This wheel drives one track of a small indoor robot. Distances run outward from the gearbox face, along the axis.

- Motor shaft: ends at 9 mm; 5.4 mm across with two flats 3.7 apart, and a 1.7 mm pilot in its end for a 2.2 x 9.5 tapping screw. It may carry torque, 0.078 N m at stall, and a light end thrust, but no radial load.
- Nylon bearing: a tube up to 14.6 mm outside, ending at 32.5. It carries the wheel on a land from 23.5 to 32.5, whose bore widens from 9.77 to 9.96 mm. Further in, the bore is over 10.5 mm.
- Track: its middle is at 31.5. Pitch 7.9 mm, 20 links round the wheel, knuckles of 2 mm radius about the pins. Teeth pull on 3.6 mm barrels in windows 3.2 wide, centred at 24.5; the windows' roofs are 1.9 above the pin line. Guide horns leave 22.1 mm between them.

Radial load is 40 N at up to 200 rpm. We need 6,000 a year.

Twenty links of 7.9 mm put the pins on a 25.25 mm radius. The drum is therefore 23.22 mm in radius, just under the knuckles, and 21.6 mm wide to run between the horns.

I mould it in acetal, which runs dry in nylon. The hub is its own journal. It is 9 mm across at its inner end, reaches in to 1 mm from the gearbox, and widens with its mould draft to match the bearing's land. An 8 mm deep seat with two flats takes the torque, and a screw through a 3 mm floor holds the wheel on the shaft.

The web stands 10 mm outboard of the teeth, 1.1 mm beyond the bearing's end, with five ribs on each side.

The teeth are 2.2 mm thick and taper to 1.2 mm, so they find a window that is off to one side. Their tips stop 0.2 mm under the window's roof.

CAD program (CadQuery, mm):

```python
"""Sprocket. z = 0 is the plane of the teeth, 24.5 mm out from the gearbox face, and +z is outward.
TRACK_X, SIDE_IN, GEARBOX_X and HUB_FROM are measured from the robot's middle, which lies 41 mm inside that face."""

import math
import cadquery as cq

M2_CLEAR = 2.4
PITCH = 7.9
KNUCKLE_R = 2
WINDOW_X = -7
ROLLER_D = 3.6  # the barrel in the window, on which the teeth pull
TEETH = 20
PITCH_R = PITCH / 2 / math.sin(math.pi / TEETH)
TRACK_X = 72.5
DRUM_R, DRUM_W, WHEEL_WALL = PITCH_R - KNUCKLE_R - 0.03, 21.6, 1.8
WHEEL_DRAFT, WHEEL_FILLET = 0.6, 0.6
SPOKES, SPOKE_T, WEB_HOLE_D, WEB_HOLE_R = 5, 1.2, 8, 14
TOOTH_R, TOOTH_PLAY, FLANK_ANGLE = PITCH_R + 1.4, 0.15, 25
TOOTH_T, TOOTH_TIP, TOOTH_TAPER = 2.2, 1.2, 2.4  # the sides taper, and lead the link's window onto the tooth
HUB_D, HUB_SEAT, HUB_FLOOR, HUB_WELL_D, HUB_PLAY = 9, 8, 3, 5.2, 0.1
WEB_Z, OUTER_RIB_H = 10, 4  # the sprocket's web stands outboard of its bearing
HUB_TOP = DRUM_W / 2 - WINDOW_X  # level with the rim, so that the sprue on it is cut off flush
SIDE_IN = 43.5
BEARING_D = 14.6
BEARING_FLANGE = 2.5
LEAD_IN = 0.4
GEARBOX_X = SIDE_IN - BEARING_FLANGE
HUB_FROM = GEARBOX_X + 1
HUB_END = HUB_FROM - (TRACK_X + WINDOW_X)  # from the plane of the teeth
WHEEL_LEAN = math.tan(math.radians(WHEEL_DRAFT))
TT_SHAFT = 5.4
TT_FLAT = 3.7


def drum_section(low, high, web=0):
    """Rim and web of a wheel: the tread is drafted both ways from z = 0, the rim's inside both ways from the web."""
    inner, under, over = DRUM_R - WHEEL_WALL - 0.2, web - WHEEL_WALL / 2, web + WHEEL_WALL / 2
    points = [(0, under), (inner, under), (inner + (web - low) * WHEEL_LEAN, low), (DRUM_R + low * WHEEL_LEAN, low), (DRUM_R, 0),
              (DRUM_R - high * WHEEL_LEAN, high), (inner + (high - web) * WHEEL_LEAN, high), (inner, over), (0, over), (0, under)]
    corners = cq.selectors.BoxSelector((inner - 0.1, under - 0.1, -1), (inner + 0.1, over + 0.1, 1))
    return cq.Sketch().polygon(points).vertices(corners).fillet(WHEEL_FILLET).reset()


def hub_roots(wheel, web=0):
    """Where the hub meets the web."""
    circles = wheel.edges("%CIRCLE").vals()
    return [e for e in circles if abs(abs(e.Center().z - web) - WHEEL_WALL / 2) < 0.01 and HUB_D / 2 < e.radius() < HUB_D]


def hub_radius(x):
    """Of the sprocket's hub, at that distance from the robot's middle."""
    return HUB_D / 2 + (x - HUB_FROM) * WHEEL_LEAN


def spoke(corners):
    """A rib in the XZ plane that thins away from the web."""
    reach = max((z for _, z in corners), key=abs)
    wide = SPOKE_T / 2 + 0.1
    thin = wide - abs(reach) * WHEEL_LEAN
    taper = cq.Workplane("YZ").polyline([(-wide, 0), (wide, 0), (thin, reach), (-thin, reach)]).close().extrude(DRUM_R)
    return cq.Workplane("XZ").polyline(corners).close().extrude(SPOKE_T, both=True).intersect(taper)


low, high = -DRUM_W / 2 - WINDOW_X, DRUM_W / 2 - WINDOW_X
seat, floor = ROLLER_D / 2 + TOOTH_PLAY, HUB_END + HUB_SEAT + HUB_FLOOR
flank, root = math.radians(FLANK_ANGLE), hub_radius(TRACK_X + WINDOW_X + WEB_Z)
section = drum_section(low, high, WEB_Z)
inner_rib = spoke([(BEARING_D / 2 + 2, 0), (DRUM_R - 1, -WEB_Z), (DRUM_R - 1, 0)])
outer_rib = spoke([(HUB_D / 2 - 0.5, 0), (DRUM_R - 1, 0), (DRUM_R - 1, OUTER_RIB_H), (HUB_D / 2 - 0.5, OUTER_RIB_H)])

# ring of teeth, which taper to their tips
teeth = (
    cq.Workplane("XZ")
    .polyline([(DRUM_R - 1, -TOOTH_T / 2), (TOOTH_R - TOOTH_TAPER, -TOOTH_T / 2), (TOOTH_R, -TOOTH_TIP / 2),
               (TOOTH_R, TOOTH_TIP / 2), (TOOTH_R - TOOTH_TAPER, TOOTH_T / 2), (DRUM_R - 1, TOOTH_T / 2)])
    .close()
    .revolve(360, (0, 0, 0), (0, 1, 0))
)
gap = (
    cq.Workplane("XY")
    .moveTo(-seat * math.sin(flank), seat * math.cos(flank))
    .threePointArc((-seat, 0), (-seat * math.sin(flank), -seat * math.cos(flank)))
    .lineTo(2, -seat / math.cos(flank) - 2 * math.tan(flank))
    .lineTo(2, seat / math.cos(flank) + 2 * math.tan(flank))
    .close()
    .extrude(TOOTH_T, both=True)
)
gaps = cq.Workplane("XY").polarArray(PITCH_R, 180 / TEETH, 360, TEETH).eachpoint(lambda loc: gap.val().moved(loc))
drum = cq.Workplane("XZ").placeSketch(section).revolve(360, (0, 0, 0), (0, 1, 0))

# the hub is the journal, and reaches through the bearing to the motor
hub = (
    cq.Workplane("XZ")
    .polyline([(0, HUB_END), (HUB_D / 2 - LEAD_IN, HUB_END), (hub_radius(HUB_FROM + LEAD_IN), HUB_END + LEAD_IN), (root, WEB_Z),
               (root - (HUB_TOP - WEB_Z) * WHEEL_LEAN, HUB_TOP), (0, HUB_TOP)])
    .close()
    .revolve(360, (0, 0, 0), (0, 1, 0))
)
sprocket = teeth.cut(gaps).union(drum).union(hub)
sprocket = sprocket.newObject(hub_roots(sprocket, WEB_Z)).fillet(WHEEL_FILLET)

ribs = inner_rib.union(outer_rib).translate((0, 0, WEB_Z))
for i in range(SPOKES):
    sprocket = sprocket.union(ribs.rotate((0, 0, 0), (0, 0, 1), i * 360 / SPOKES))
web_holes = (
    cq.Workplane("XY", origin=(0, 0, WEB_Z))
    .polarArray(WEB_HOLE_R, 180 / SPOKES, 360, SPOKES)
    .circle(WEB_HOLE_D / 2)
    .extrude(WHEEL_WALL, both=True)
)
sprocket = sprocket.cut(web_holes)

# seat for the 5.4 shaft with two flats of a TT gear motor
hub_end = cq.Workplane("XY", origin=(0, 0, HUB_END))
shaft = (
    hub_end.circle((TT_SHAFT + HUB_PLAY) / 2)
    .extrude(HUB_SEAT)
    .intersect(cq.Workplane("XY", origin=(0, 0, HUB_END)).rect(TT_FLAT + HUB_PLAY, HUB_D).extrude(HUB_SEAT))
)
lead_in = cq.Workplane(obj=cq.Solid.makeCone(TT_SHAFT / 2 + LEAD_IN, TT_FLAT / 2 - 0.1, 1.2, cq.Vector(0, 0, HUB_END)))
well = cq.Workplane("XY", origin=(0, 0, floor)).circle(HUB_WELL_D / 2).extrude(HUB_TOP - floor, taper=-WHEEL_DRAFT)
screw = cq.Workplane("XY").circle(M2_CLEAR / 2).extrude(-HUB_END, both=True)

result = sprocket.cut(shaft).cut(lead_in).cut(well).cut(screw)
```
